The last gear of a robot's forearm drive turns a hollow ductile-iron tube of 84 mm bore at 25 rpm, with 1,040 Nm rated and 2,590 Nm at peak. It meshes with a 17-tooth pinion of module 2.5, 165 mm away. Measured from the face of the tube's bearing, the pinion's teeth run from 4 to 40 mm, a lock nut presses from 38 mm, and the gear must pass that force to the bearing's inner ring, 144 mm across, only. The tube's seat is 120.08 mm, with a keyway 16 mm wide and 6 mm deep. Everything runs in oil. One robot has one; 300 are built yearly.

Centre distance and pinion fix the gear at 115 teeth. At peak its teeth carry 2,590 / 0.144 = 18 kN, or 560 N per mm over a 32 mm face. That calls for hard flanks: 16MnCr5, turned from a rolled ring, hobbed and case-hardened. Bore and flanks are ground last, because hardening moves them.

The teeth lie 6 to 38 mm from the bearing, so the 36 mm pinion overlaps them by 2 mm at each end. A hub of 144 mm fills the first 6 mm. It passes the nut's force to the inner ring and stays off the outer one.

The bore is 120 mm on a 120.08 mm seat. At about 28 MPa and friction 0.12 the press fit grips some 2.5 kNm, just under the peak torque. A 16 mm key backs it up.

Ten 24 mm holes on a 212 mm circle take out about 1.1 kg and leave over 22 mm of rim below the tooth roots.

The model, in CadQuery:

```python
"""Tube gear, about the z axis. The face of the tube's bearing lies at z = -274, and distances from it run towards -z."""

import math
import cadquery as cq


def polar(radius, angle):
    return radius * math.cos(math.radians(angle)), radius * math.sin(math.radians(angle))


BACKLASH = 0.05
TUBE_GEAR = (2.5, 115)  # module, teeth
TUBE_KEY = (16, 4.3)  # DIN 6885 A, width and depth in the hub


def tip(gear):
    m, z = gear
    return m * (z / 2 + 1)


REAR_AT = -274
GEAR_AT = (-312, -280)
GEAR_SEAT = 120
HUB = 144
EDGE = 1


def teeth(gear, start, end):
    """An involute spur gear of 20 degrees, with a tooth on +x."""
    m, z = gear
    base, root, angle = m * z / 2 * math.cos(math.radians(20)), m * (z / 2 - 1.25), math.radians(20)

    def half(r):
        roll = math.acos(min(base / r, 1))
        return math.degrees((math.pi * m / 2 - BACKLASH) / (m * z) + math.tan(angle) - angle - math.tan(roll) + roll)

    radii = (root, (3 * root + 2 * tip(gear)) / 5, tip(gear))
    outline = cq.Workplane("XY", origin=(0, 0, start))
    for k in range(z):
        middle = 360 * k / z
        rise = [polar(r, middle - half(r)) for r in radii]
        fall = [polar(r, middle + half(r)) for r in reversed(radii)]
        outline = outline.lineTo(*rise[0]) if k else outline.moveTo(*rise[0])
        outline = outline.threePointArc(rise[1], rise[2]).lineTo(*fall[0]).threePointArc(fall[1], fall[2])
    return outline.close().extrude(end - start)


# The turned blank; its rim stands 1 mm proud of the teeth, with the chamfers carried on to it
bore, hub, rim = GEAR_SEAT / 2, HUB / 2, tip(TUBE_GEAR)
blank = (
    cq.Workplane("XZ")
    .polyline([
        (bore + EDGE, GEAR_AT[0]),
        (rim - EDGE, GEAR_AT[0]),
        (rim + 1, GEAR_AT[0] + EDGE + 1),
        (rim + 1, GEAR_AT[1] - EDGE - 1),
        (rim - EDGE, GEAR_AT[1]),
        (hub, GEAR_AT[1]),
        (hub, REAR_AT - EDGE),
        (hub - EDGE, REAR_AT),
        (bore + EDGE, REAR_AT),
        (bore, REAR_AT - EDGE),
        (bore, GEAR_AT[0] + EDGE),
    ])
    .close()
    .revolve(360, (0, 0, 0), (0, 1, 0))
)

key_width, key_way = TUBE_KEY
keyway = (
    cq.Workplane("XY", origin=(0, 0, GEAR_AT[0] - 20))
    .rect(bore + key_way, key_width, centered=(False, True))
    .extrude(REAR_AT - GEAR_AT[0] + 40)
)

# lightening holes
holes = (
    cq.Workplane("XY", origin=(0, 0, GEAR_AT[1]))
    .polarArray(212 / 2, 0, 360, 10)
    .circle(24 / 2)
    .extrude(-34)
)

result = (
    teeth(TUBE_GEAR, GEAR_AT[0] - 1, REAR_AT + 1)
    .intersect(blank)
    .cut(keyway)
    .cut(holes)
)
```
